On a robot's rear wall sits a charging block in two halves. This is the upper half: it houses the infrared receiver that guides the robot to its station. Datum: the seam's middle on the wall; y up the wall, z out of it.

- The lower half is 94 mm wide and 38 mm deep, and starts at y -0.8. Its outer corners are rounded to 15 mm and its front edge to 5. The two should read as one block.
- M4 screws come from inside, through the 3 mm wall, at (±36, 24), and reach 7 mm beyond it.
- The receiver is 5 mm in diameter with a 6 mm collar 4 mm behind its tip. It looks straight out at (0, 7).
- Leads run between both halves and a wall opening 44 mm wide, from y -30 to 14.
- Mark a place at (0, 31) where a 10 mm socket can be added later.
- The wall is flat up to y 60.
- Bumps against the station; 100 a year.

With one needed per robot and 100 a year, a mould is hard to justify. The hood is printed in PA12 powder, which is tough enough for bumps and needs no draft, and dyed to match the wall.

It is a cup, open to the wall: 94 mm wide, 38 deep, and reaching from 0.8 to 49 mm above the seam, which leaves an even 1.6 mm line between the halves. Side walls are 3 mm and the face is 4 mm, the length of the receiver's tip, so its collar rests behind a 5.5 mm hole. It is glued in there, as nothing else keeps it from slipping back.

Two 12 mm bosses run the full depth inside and are tied to the side walls. Each has a 5 mm hole, 11 mm deep, for an M4 insert, because screws cut straight into nylon would wear with repeated service.

The seam wall is cut away 44 mm wide and 19 mm deep for the leads. A 10 mm recess, 1 mm deep, marks the later socket. The outer corners are rounded to 15 mm and the front edge to 5.

The part in CadQuery (millimetres):

```python
"""Dock hood."""

import math
import cadquery as cq


def pairs(*spots):
    """Each (x, y), left and right."""
    return [(side * x, y) for x, y in spots for side in (-1, 1)]


WALL = 3
DOCK_W = 94
DOCK_DEPTH = 38
DOCK_R = 15
DOCK_EDGE = 5
DOCK_SEAM = 0.8
HOOD_H = 49
HOOD_BOSSES = pairs((36, 24))
BOSS_OD = 12
INSERT_D, INSERT_L = 5, 8
RECEIVER_Z, RECEIVER_D, KNOCKOUT_Z, KNOCKOUT_D = 7, 5, 31, 10
DOCK_WAY = (44, 44)


def dock_half(way, height, bosses, face):
    """One half of the charging block, above or below the seam: a cup that is open to the wall, with bosses for inserts."""
    def block(inset, depth):
        return (
            cq.Workplane("XY")
            .center(0, way * (DOCK_SEAM + height) / 2)
            .rect(DOCK_W - 2 * inset, height - DOCK_SEAM - 2 * inset)
            .extrude(depth)
            .edges("|Z")
            .edges(">Y" if way > 0 else "<Y")
            .fillet(DOCK_R - inset)
        )

    depth = DOCK_DEPTH - face
    posts = cq.Workplane("XY").pushPoints(bosses).circle(BOSS_OD / 2).extrude(depth)
    webs = (
        cq.Workplane("XY")
        .pushPoints([(x + math.copysign(BOSS_OD / 2, x), y) for x, y in bosses])
        .rect(BOSS_OD / 2, BOSS_OD / 2)
        .extrude(depth)
    )
    inserts = cq.Workplane("XY").pushPoints(bosses).circle(INSERT_D / 2).extrude(INSERT_L + 3)
    cable_way = cq.Workplane("XY").box(
        DOCK_WAY[0], 4 * WALL, DOCK_DEPTH / 2, centered=(True, True, False)
    )

    return (
        block(0, DOCK_DEPTH)
        .faces(">Z")
        .edges()
        .filter(lambda edge: abs(edge.Center().y) > 2 * DOCK_SEAM)
        .fillet(DOCK_EDGE)
        .cut(block(WALL, depth))
        .union(posts)
        .union(webs)
        .cut(inserts)
        .cut(cable_way)
    )


hood = (
    dock_half(1, HOOD_H, HOOD_BOSSES, WALL + 1)
    .faces(">Z")
    .workplane(origin=(0, 0, DOCK_DEPTH))
    .pushPoints([(0, RECEIVER_Z)])
    .hole(RECEIVER_D + 0.5)
    .pushPoints([(0, KNOCKOUT_Z)])  # mark for a later socket; 3 mm of the face is left to drill through
    .hole(KNOCKOUT_D, 1)
)

result = hood
```
